Between the motor and the greased gear of a robot joint sits a part that centres the gear and keeps its grease out of the motor.
- Datum: the shoulder in the motor housing, z 0, forward to the gear. Sizes in millimetres.
- Housing: counterbore 76 x 2.5 in front of the shoulder, bore 68 behind it.
- Gear brim: rear face at z 2.5, bore 70, to be centred on this part within 0.02 of play. It must seat on the housing, not on this part. Its thin diaphragm starts at z 4.1, and inside that is a bore of 49.
- Shaft: 32 across, 3,030 rpm, with a standard 32 x 42 x 4 lip seal.
- Static seal to the brim: O-ring 71 x 1.
- Stator: bonded in the 68 bore, front at z -4.5. It may be 0.5 longer, and must be caught if its bond fails. End turns, 64 across, reach z -1.3.
- Quantity: 1,500 a year.

Everything here depends on two pilots and a seal seat that share an axis, so I turn all three in one chucking, in 6061-T6, and anodise the part.

The rim is 75.95 mm across and 2.47 mm thick. It stays 0.03 mm under the housing's face, so the brim seats on the housing. In front of it a 69.98 mm pilot enters the brim and ends at z 3.5, 0.6 mm short of the diaphragm. The rim's 0.05 mm of play in the housing adds to the pilot's 0.02, so the gear can stand 0.035 mm off the housing's axis. The O-ring's groove leaves 0.78 mm under the brim, which squeezes the 1 mm cord by 22%.

The seal needs 4 mm of seat, more than the plate has, so a 46 mm hub carries it forward inside the gear's 49 mm bore. Behind it a 1.5 mm web stops the seal.

A skirt 4 mm long reaches back around the end turns and stops 0.5 mm from the stator, as a backstop.

The part in CadQuery (millimetres):

```python
"""Motor plate."""

import cadquery as cq

COVER_L, MIDDLE_L, FRONT_L = 10.5, 17.5, 28.5
Z_MIDDLE = COVER_L
Z_FRONT = Z_MIDDLE + MIDDLE_L
Z_BRIM = Z_FRONT + FRONT_L
SEAM, LEAD, RIM = 0.2, 0.3, 0.5  # chamfers: seams, lead-ins, the mouth of the seal's seat
PILOT_PLAY = 0.02
SHAFT_SEAL = (32, 42, 4)
PLATE_ORING = 71
CORD = 1
GROOVE_W = 1.5
GROOVE_H = 0.78
STATOR_D = 68
STACK_L = 12
Z_STACK = 37.5
STEP_D = 65
PILOT_D, PLATE_SINK = 76, 2.5
Z_PLATE = Z_BRIM - PLATE_SINK
BRIM_BORE, PLATE_T, PLATE_HUB_D, PLATE_HUB_L, PLATE_BORE, PLATE_PLAY = 70, 3.5, 46, 5.5, 34, 0.05
PLATE_RIM = PLATE_SINK - 0.03  # just under the housing's face, so that the brim seats on the housing
PLATE_GROOVE = PLATE_SINK - GROOVE_H
SKIRT_GAP = 0.5  # room for a stack that is one lamination long
SKIRT_L = Z_PLATE - Z_STACK - STACK_L - SKIRT_GAP  # a backstop for the bonded stator
SEAL_SEAT = PLATE_HUB_L - SHAFT_SEAL[2]


def disc(d, z0, z1):
    """A plain disc from z0 to z1."""
    return cq.Workplane("XY", origin=(0, 0, z0)).circle(d / 2).extrude(z1 - z0)


def oring_groove(bore, z0):
    return (
        cq.Workplane("XY", origin=(0, 0, z0))
        .circle((bore + CORD + GROOVE_W) / 2)
        .circle((bore + CORD - GROOVE_W) / 2)
        .extrude(GROOVE_H)
    )


skirt = disc(STATOR_D - 0.2, -SKIRT_L, 0).edges("<Z").chamfer(LEAD)
pilot = (
    disc(PILOT_D - PLATE_PLAY, 0, PLATE_RIM)
    .edges("<Z").chamfer(LEAD)
    .edges(">Z").chamfer(SEAM)
)
brim = disc(BRIM_BORE - PILOT_PLAY, 0, PLATE_T).edges(">Z").chamfer(LEAD)
hub = disc(PLATE_HUB_D, 0, PLATE_HUB_L).edges(">Z").chamfer(LEAD)

plate = (
    pilot.union(skirt)
    .union(brim)
    .union(hub)
    .cut(disc(STEP_D, -SKIRT_L, 0))
    .cut(disc(PLATE_BORE, 0, PLATE_HUB_L))
    .cut(disc(SHAFT_SEAL[1], SEAL_SEAT, PLATE_HUB_L))
)
plate = plate.edges("%CIRCLE").edges(cq.selectors.RadiusNthSelector(0)).edges("<Z").chamfer(LEAD)
plate = plate.faces(">Z").edges(cq.selectors.RadiusNthSelector(0)).chamfer(RIM)
plate = plate.cut(oring_groove(PLATE_ORING, PLATE_GROOVE))

result = plate
```
